- Couples a lift-out rack to the pin that shakes it; the user lowers the rack without looking
- Datum: the pin's centre with the rack seated; x along the stroke, y up
- Pin: 10 mm across, stainless, standing 5.5 mm out from a push bar
- Between the rack's wall and the bar's face there is 6.5 mm
- On the way down the rack may be up to 42 mm off along x, either way
- Rack's wall: 1.5 mm steel, 186 mm long, with M3 threaded holes at x ±52, y −40; its top bend begins about 17 mm above the pin
- The rack's weight rests on its slides and must not rest on the pin
- Force: 30 N along x, to and fro up to 160 times a minute (320 reversals), with little lost motion
- Steam and splashes at up to 80 °C; the lower tips dip at least 6 mm into the bath's water
- 600 a year, one on each side of the rack

With the rack up to 42 mm off and a pin radius of 5 mm, the opening must reach at least 47 mm each way. I give it a funnel 112 mm wide at the mouth, narrowing at 45° to a slot of 10.2 mm. Lost motion is then 0.2 mm. Acetal slides on the stainless pin without grease, so the rack's own weight brings it into place.

The slot's straight part runs from 6 mm below the pin to 2 mm above it and ends in a half round. That leaves 2 mm of room over the pin, and the weight stays on the slides.

The plate is 6 mm thick in the 6.5 mm space and covers 5 mm of the pin. The round pin bears on the slot's flat side along a line, with 30 N / 5 mm = 6 N/mm. By Hertz's formula that peaks at about 35 MPa cold, with a modulus of 2800 MPa for acetal, and at about 25 MPa at 80 °C, where the modulus is roughly half. Acetal yields at about 65 MPa cold and 30 MPa at 80 °C, so it holds. It is milled from plate, 124 mm wide. The two lower tips are bevelled to 1 mm at 30° to the face, so they slip past the bar. The screw heads sit in counterbores, clear of it.

The part in FreeCAD (millimetres):

```python
"""Fork."""

import math

import FreeCAD as App
import Part
from FreeCAD import Vector

LEAD_IN = 30
DRIVE_PIN_D = 10
FORK_T, FORK_W, FORK_TOP, FORK_DEPTH, FORK_SCREWS = 6, 124, 16, 57, [(-52, -40), (52, -40)]  # measured from the drive pin
SLOPE = math.tan(math.radians(LEAD_IN))
FORK_GAP, FORK_ROOM, FORK_JAW, FORK_TIP = DRIVE_PIN_D / 2 + 0.1, 2, 6, 1  # half the slot; its straight length above and below the pin
FORK_MOUTH, FORK_POCKET, FORK_SEAT = FORK_GAP + FORK_DEPTH - FORK_JAW, 6, 2.2

# its funnel finds the drive pin wherever the rack is set down; one on each side, so either way round
outline = Part.makePolygon([
    Vector(FORK_GAP, FORK_ROOM, 0),
    Vector(FORK_GAP, -FORK_JAW, 0),
    Vector(FORK_MOUTH, -FORK_DEPTH, 0),
    Vector(FORK_W / 2, -FORK_DEPTH, 0),
    Vector(FORK_W / 2, FORK_TOP, 0),
    Vector(-FORK_W / 2, FORK_TOP, 0),
    Vector(-FORK_W / 2, -FORK_DEPTH, 0),
    Vector(-FORK_MOUTH, -FORK_DEPTH, 0),
    Vector(-FORK_GAP, -FORK_JAW, 0),
    Vector(-FORK_GAP, FORK_ROOM, 0),
])
slot_end = Part.Arc(
    Vector(-FORK_GAP, FORK_ROOM, 0),
    Vector(0, FORK_ROOM + FORK_GAP, 0),
    Vector(FORK_GAP, FORK_ROOM, 0),
).toShape()
fork = Part.Face(Part.Wire(outline.Edges + [slot_end])).extrude(Vector(0, 0, FORK_T))

# the tips are bevelled to slip past the push bar
bevel = Part.Face(Part.makePolygon([
    Vector(-FORK_W, -FORK_DEPTH, FORK_TIP),
    Vector(-FORK_W, (FORK_T - FORK_TIP) / SLOPE - FORK_DEPTH, FORK_T),
    Vector(-FORK_W, -FORK_DEPTH, FORK_T),
    Vector(-FORK_W, -FORK_DEPTH, FORK_TIP),
])).extrude(Vector(2 * FORK_W, 0, 0))
fork = fork.cut(bevel)

for x, y in FORK_SCREWS:
    fork = fork.cut(Part.makeCylinder(1.7, FORK_T, Vector(x, y, 0)))
    fork = fork.cut(Part.makeCylinder(FORK_POCKET / 2, FORK_SEAT, Vector(x, y, FORK_T - FORK_SEAT)))

result = fork.removeSplitter()
Part.show(result)
```
